A clamp's hand lever sits between two of these plates, and together they form the crank that drives the linkage; 60,000 are needed a year. With the clamp closed and pivot A as datum, 4 mm rivets pass through A, through link pivot B (14 mm ahead, 0.5 mm down), and through the lever at 12.9 mm ahead and 13.9 mm up, and at 21.5 mm ahead and 19.9 mm up. Each plate carries 750 N between A and B and half of a 15 N m hand torque, is clamped against bush ends at A and B, and must clear a body shoulder 6.5 mm below A, which ends 3 mm behind A, while the lever swings back through 190 degrees, in a workshop with coolant mist.

All four rivets are parallel, and the lever and bush ends lie level, so a flat plate is enough. I blank it from 2.5 mm S355 strip, tumble it and zinc plate it. It has no bends or countersinks, so one die serves both sides of the lever.

The four holes are 4.1 mm and are pierced in one hit, because the distance from A to B sets where the linkage locks. The hand's torque leaves the plate at A and B, 14 mm apart, and adds 7500 / 14 = 536 N across the 750 N. Together they make 922 N, so the rivet bears on its hole with 922 / (4 x 2.5) = 92 MPa.

The outline follows the holes. It has a 5 mm radius at A, which leaves 2.95 mm of steel round the hole, more than the plate's thickness. Along the lever it widens to a 7 mm radius. The lobe at B reaches 6 mm below A and so clears the shoulder by 0.5 mm. With the lever swung back, the hollow above A clears the shoulder's rear corner by 0.9 mm. Rounded hollows join the lobes, so there is no sharp notch where the hand's torque bends the plate.

CAD program (build123d, mm):

```python
"""Side plate."""

from math import acos, asin, degrees
from build123d import *

DROP, DIP = 1, 2  # A lies 1 under the axis along which the links' other pivot, C, slides, and the crank dips 2 degrees, so B stands 0.8 past centre
CRANK, LINK = 14, 26  # A to B, B to C
EYE_R = 5
PLATE_T = 2.5  # links and side plates
HANDLE_ANGLE, HANDLE_OFFSET = 35, 4  # the lever's centre line passes above A
NOTCH_R, NOTCH_X = 2, -6  # the side plate's hollow above A
CHIN_R, CHIN_AT = 2.5, (-28, 12.5)  # its front corner
LOBE_DROP, BLEND_R, BLEND_X = 1, 4, -8  # its lobe under B
LEVER_W = 14
LEVER_START = 18.5
HEEL = 3  # the top edge rounds off ahead of the rear rivet
RIVET_HOLE = 4.1
RIVET_PITCH = 10.5


def linkage(swing):
    """B and C seen from A, and the links' slope, when the handle has swung back so far."""
    b = Vector(-CRANK, 0).rotate(Axis.Z, DIP - swing)
    slope = degrees(asin((b.Y - DROP) / LINK))
    return b, b - Vector(LINK, 0).rotate(Axis.Z, slope), slope


def on_lever(distance):
    """A point of the lever's centre line, so far ahead of the rear rivet, seen from A."""
    return Vector(-LEVER_START - distance, HANDLE_OFFSET).rotate(Axis.Z, -HANDLE_ANGLE)


B, C, LINK_SLOPE = linkage(0)


def contour(*circles):
    """Arcs and tangents anticlockwise round circles (centre, radius); a negative radius is a hollow."""
    tangents = []
    for (p, r), (q, s) in zip(circles, circles[1:] + circles[:1]):
        p, q = Vector(p), Vector(q)
        out = (q - p).normalized().rotate(Axis.Z, -degrees(acos((r - s) / (q - p).length)))
        tangents.append((p + out * r, q + out * s))
    with BuildSketch() as sketch:
        with BuildLine():
            for (start, end), (following, _) in zip(tangents, tangents[1:] + tangents[:1]):
                Line(start, end)
                TangentArc(end, following, tangent=end - start)
        make_face()
    return sketch.sketch


with BuildPart() as plate:
    extrude(contour(((0, 0), EYE_R), ((NOTCH_X, EYE_R + NOTCH_R), -NOTCH_R), (on_lever(0), EYE_R),
                    (on_lever(HEEL), LEVER_W / 2), (on_lever(RIVET_PITCH), LEVER_W / 2), (CHIN_AT, CHIN_R),
                    ((-CRANK, -LOBE_DROP), EYE_R), ((BLEND_X, -EYE_R - BLEND_R), -BLEND_R)), PLATE_T)
    with Locations((0, 0), B, on_lever(0), on_lever(RIVET_PITCH)):
        Hole(RIVET_HOLE / 2)

result = plate.part
```
